Design the bearing in which a toy cat's leg turns on its body, by 20° each way. Take the body's outer face as datum, with depth inward.

- Two body shells, 2.5 mm thick, meet on the joint's axis. From the datum there, their walls slope inward by 0.6° above and below. Each has a 120° V-notch; closed, the notches' faces stand 19.46 mm apart.
- The leg's journal is 14.9 mm across at the datum and 15.0 mm at its inner end. Its 19.5 mm flange bears at depth 4.2 mm.
- A friction O-ring, 15 × 2 mm, presses on the bearing at the datum face.
- Two stop pins on the leg, 3.4 mm thick, stand 12.4 mm ahead of and behind the axis and reach 2.5 mm deep. They swing in windows beside the notches, 11.9 mm high.
- The leg's hub can lean on the body 17 mm from the axis.

The worst load is 60 N upward at the wheel, 44 mm outboard: a tilt of 2.6 N·m. The bearing must not turn in the body. We need 200,000 a year.

Two V-notches hold a hexagon without any fastener, so the bush is a hexagon 19.4 mm across flats, with a corner up and a corner down. It cannot turn, and closing the shells traps it.

The tilt is the hard load. The hub leans on the body 17 mm to one side of the axis, and the bush must pull on the inside of the wall on the other, with about 100 N: the journal's flange reaches 9.75 mm from the axis, and 2640 / (17 + 9.75) = 99 N. A flange 1.5 mm thick does that. It is 26 mm long up and down, where the pull comes, and 22 mm wide. It starts at depth 2.7 mm, which leaves 0.2 mm to the stop pins. To the sloping wall it leaves 0.14 mm beside the windows and 0.07 mm at the flange's upper and lower ends. A 0.6 mm chamfer leads the shells' walls in.

The bore is 15.15 mm at the datum and widens inward with its draft, as the journal does. Under 60 N the bearing pressure is 60 / (15 × 4.2) = 0.95 MPa, so moulded ABS serves. The outer face is plain and flat for the O-ring.

CAD program (build123d, mm):

```python
"""Leg bush. Bearing of a shoulder or hip. Its hexagon lies in the V-seats of two body shells; the O-ring presses on its face at z = 0, the datum. Depth runs toward -z; x runs up and down."""

import math
from build123d import *

def sin(degrees):
    return math.sin(math.radians(degrees))


def cos(degrees):
    return math.cos(math.radians(degrees))


def tan(degrees):
    return math.tan(math.radians(degrees))


WALL = 2.5
LEAD_IN = 0.3
PEG_D = 15
BUSH_FLATS, BUSH_HEX, BUSH_FLANGE, BUSH_FLANGE_T = 19.4, WALL + 0.2, (26, 22), 1.5


def pin(d, root, tip, at=(0, 0), draft=0.6):
    """A boss or a core pin, d across at its tip and wider toward its root."""
    base = Plane((*at[:2], root), x_dir=(cos(40), sin(40), 0), z_dir=(0, 0, tip - root))
    if not draft:
        return Solid.make_cylinder(d / 2, abs(tip - root), base)
    return Solid.make_cone(d / 2 + abs(tip - root) * tan(draft), d / 2, abs(tip - root), base)


def countersink(d, face, way, at=(0, 0), by=LEAD_IN):
    """The lead-in of a hole; way points from the face into it."""
    return pin(d - 0.2, face - way * 0.1, face + way * (by + 0.1), at, 45)


back = -BUSH_HEX - BUSH_FLANGE_T
with BuildPart() as bush:
    with BuildSketch(Plane.XY.offset(back)):
        SlotOverall(*BUSH_FLANGE)
    extrude(amount=BUSH_FLANGE_T)
    chamfer(bush.edges().group_by(Axis.Z)[-1], 2 * LEAD_IN)  # leads the shells' walls in
    with BuildSketch():
        RegularPolygon(BUSH_FLATS / 2, 6, major_radius=False)
    extrude(amount=-BUSH_HEX)
    add([pin(PEG_D + 0.15, back - 0.1, 0.1, draft=0.55), countersink(PEG_D + 0.22, back, 1)], mode=Mode.SUBTRACT)

result = bush.part
```
